Two slides are needed this year at the exit of a stamping die, to carry oily sheet scrap from the die block down to the end of the lower shoe, 40 times a minute and less than 0.4 kg a stroke (305 × 108 × 1.5 mm of steel). Each stands on the mild steel shoe in a 30 mm wide slot of the die plate, one of which is open at its side to a channel; measured outward from the slot's back wall, the die block's face is at 1 mm and the shoe ends at 84 mm, with a support bar under its last 40 mm that bars access from below. The set-down head of the finished lever comes to 61 mm above the shoe and must not touch the slide.

Scrap has to slide off by its own weight, so the height available goes into slope. The block is 59 mm high at the back, 2 mm under the lever's head, and falls 51 mm over a run of 75 mm. That is 34°, on which sheet slides as long as friction stays below 51 / 75 = 0.68.

It is 26 mm wide, which leaves 2 mm on each side of the slot, and 78 mm long, so it ends 4 mm inside the shoe's end. A 3 mm land at the top and an 8 mm lip at the foot avoid feather edges.

The support bar leaves no way in from below for a screw near the foot, so both M8 screws go in from above. Their heads bear 30 and 10 mm above the shoe, at least 2.5 mm under the slope even at the low side of each counterbore, so that scrap can't catch on them. The load is light: milled S235 is enough.

The model, in OpenSCAD:

```openscad
// Chute. It stands on the shoe at z = 0, and -x points outward. x = 0 is its back face, 2 mm out from the slot's back wall.
// The constants CHUTE_..._X count from the die's centre, from which that wall lies at -551.

$fn = 96;

SHOE_T = 50;
PARALLEL_H = 100;
JOGGLE_DROP = 6;
SUB_T = 32;
DIE_T = 35;
SHOE_TOP = PARALLEL_H + SHOE_T;
SUB_TOP = SHOE_TOP + SUB_T;
DIE_FACE = SUB_TOP + DIE_T;
CHUTE_W = 26;
CHUTE_TOP_X = -553;
CHUTE_END_X = -631;
CHUTE_LIP = 8;
CHUTE_SCREW_X = [[50, -575], [30, -605]];  // length, place
CHUTE_SCREW_IN = 20;  // how far they reach into the shoe
CHUTE_LAND = 3;
GAP = 2;  // round what passes a plate without touching it
CHUTE_H = DIE_FACE - JOGGLE_DROP - GAP - SHOE_TOP;  // it stays under the joggled head
M8_CLEAR_D = 9;
M8_HEAD_D = 15;
eps = 0.01;

module counterbore(d, head_d, h, depth) {
    translate([0, 0, -eps])
        cylinder(d = d, h = h + 2 * eps);
    translate([0, 0, h - depth])
        cylinder(d = head_d, h = depth + eps);
}

module chute_side() {
    end = CHUTE_END_X - CHUTE_TOP_X;
    polygon([[end, 0], [0, 0], [0, CHUTE_H], [-CHUTE_LAND, CHUTE_H], [end, CHUTE_LIP]]);
}

module chute() {
    difference() {
        rotate([90, 0, 0])
            linear_extrude(height = CHUTE_W, center = true)
                chute_side();
        for (screw = CHUTE_SCREW_X)
            translate([screw[1] - CHUTE_TOP_X, 0, 0])
                counterbore(M8_CLEAR_D, M8_HEAD_D, CHUTE_H, CHUTE_H - screw[0] + CHUTE_SCREW_IN);
    }
}

chute();
```
